Design the transparent disc of a vacuum viewport, through which people watch a chamber in visible light over a view at least 60 mm across. It floats between two O-rings of 4 mm cord that bear on a circle about 74.5 mm across, one on each face, inside steel counterbores of 81 mm that it must not fill. The depth of the housing will be cut to suit the disc, up to 10 mm thick, and the rings absorb 0.3 mm of thickness error either way. One face sees vacuum and the other 1 bar, for years, with bakes at 150 °C and occasional wiping; 600 are wanted a year.

Strength sets the thickness. A disc resting on a 74.5 mm circle sees about 1.2 × 0.1 MPa × (37.25/t)². At 5 mm that is 6.7 MPa, nearly all of the 7 MPa or so allowed for annealed glass, and wiping will scratch it. At 8 mm it is 2.6 MPa.

Borosilicate 3.3 is clear in visible light, and its low expansion suits the bake. Polished float sheet already has faces good enough to seal on, and its 0.3 mm thickness tolerance is what the rings can absorb, so the faces need no grinding.

The disc is cut out and its edge diamond ground to 80 mm, which leaves 0.5 mm a side in the counterbores. Both rims get a 0.3 mm ground chamfer, because a sharp glass edge chips and cracks start there. There are no holes or steps to raise the stress.

The model, in build123d:

```python
"""Window."""

from build123d import *

WINDOW_D, WINDOW_T, WINDOW_CHAMFER = 80, 8, 0.3  # float sheet, 7.7 to 8.3 thick
ON_BASE = (Align.CENTER, Align.CENTER, Align.MIN)

with BuildPart() as window:
    Cylinder(WINDOW_D / 2, WINDOW_T, align=ON_BASE)
    chamfer(window.edges().filter_by(GeomType.CIRCLE), WINDOW_CHAMFER)

result = window.part
```
